Design the fixed axle that joins a belt pulley's bearing to its bracket plate, for 50,000 tensioners a year. Distances run forward from the plate's front face. The bearing has a 17 mm bore with 0.6 mm edge radii and sits from 13 to 25 mm; only its inner ring, 24.4 mm across, may be touched. In front of it a sheet shield has a neck, 17.3 mm inside and 19.3 mm outside, that ends at 27.3 mm, and shield and inner ring must be clamped together endwise. The pulley's front face is at 30 mm and nothing may pass it. The plate is 5 mm thick, with a 14 mm hole whose front edge is rounded 0.4 mm and whose back has a 90 degree countersink, 19 mm across; its back lies flat on an engine. The belt pulls with 1,000 N at 19 mm, always from the same side. Salt water reaches the assembly.

With no room for a nut behind the plate, I rivet both ends of one cold-headed pin. C10C steel is soft enough for that, and the stresses are low: 6 N·m at the bearing's rear face gives 12 MPa in the 17 mm seat.

The plate sees 19 N·m. A foot 30 mm across and 3 mm thick spreads it, so the rivet is pulled with only about 1.3 kN. The tail, 14.08 mm over its knurl, is pressed into the hole, then spread into the countersink to end 0.3 mm below the plate's back.

A 23 mm collar locates the bearing and stays on the inner ring. Its 0.4 mm root radius clears the bearing's edge. The seat is ground undersize, to measure 16.99 mm over its zinc, an easy slide fit, which is enough because the load on the inner ring stands still. The front head, 19.5 mm across and 1.3 mm high, closes over the shield's neck. Black passivated zinc resists the salt.

The model, in CadQuery:

```python
"""Pin. As riveted over the shield and into the plate; z = 0 is the underside of the head, and z runs back to the plate, whose front face is at z = 27.3."""

import cadquery as cq

BEARING_BORE = 17
BEARING_W = 12
PULLEY_W = 22
SHIELD_T = 1
NECK_H = 1.3
PLATE_T = 5
PLATE_GAP = 8  # from plate to pulley: the belt clears the heads of the M8 bolts that hold the plate to the engine, 7.25 high at most with washer
HEAD_D, HEAD_H, HEAD_EDGE = 19.5, 1.3, 0.3
MARK_D, MARK_DEPTH = 1.2, 0.3
SEAT_D = BEARING_BORE - 0.01  # 17 g6, as the inner ring and its load stand still
COLLAR_D, PIN_FILLET = 23, 0.4  # the 6203's shoulder
FOOT_D, FOOT_H = 30, 3  # bears on the plate
PIN_HOLE, SINK_D = 14, 19  # in the plate, with a 90 degree countersink for the rivet
TAIL_D = PIN_HOLE + 0.08  # knurled and pressed in
RIVET_SUNK = 0.3  # below the mounting face
BEARING_AT = (PULLEY_W - BEARING_W) / 2
SHIELD_AT = BEARING_AT - SHIELD_T
PIN_AT = SHIELD_AT - NECK_H
PLATE_AT = PULLEY_W + PLATE_GAP
SEAT_L = BEARING_AT + BEARING_W - PIN_AT
FOOT_AT = PLATE_AT - PIN_AT
SINK = (SINK_D - TAIL_D) / 2

head, seat, collar, foot, tail = (d / 2 for d in (HEAD_D, SEAT_D, COLLAR_D, FOOT_D, TAIL_D))
back = FOOT_AT + PLATE_T
steps = [(seat, SEAT_L), (collar, SEAT_L), (collar, FOOT_AT - FOOT_H), (foot, FOOT_AT - FOOT_H), (foot, FOOT_AT), (tail, FOOT_AT)]
section = [
    (0, MARK_DEPTH - HEAD_H), (MARK_D / 2, -HEAD_H),
    (head - HEAD_EDGE, -HEAD_H), (head, HEAD_EDGE - HEAD_H), (head, 0), (seat, 0), *steps,
    (tail, back - SINK), (SINK_D / 2 - RIVET_SUNK, back - RIVET_SUNK), (0, back - RIVET_SUNK),
]

# the circular edges of the steps have their centres on the axis, from SEAT_L to FOOT_AT
step_edges = cq.selectors.BoxSelector((-1, -1, SEAT_L - 0.1), (1, 1, FOOT_AT + 0.1))

result = (
    cq.Workplane("XZ")
    .polyline(section)
    .close()
    .revolve(360, (0, 0, 0), (0, 1, 0))
    .edges(step_edges)
    .fillet(PIN_FILLET)
)
```
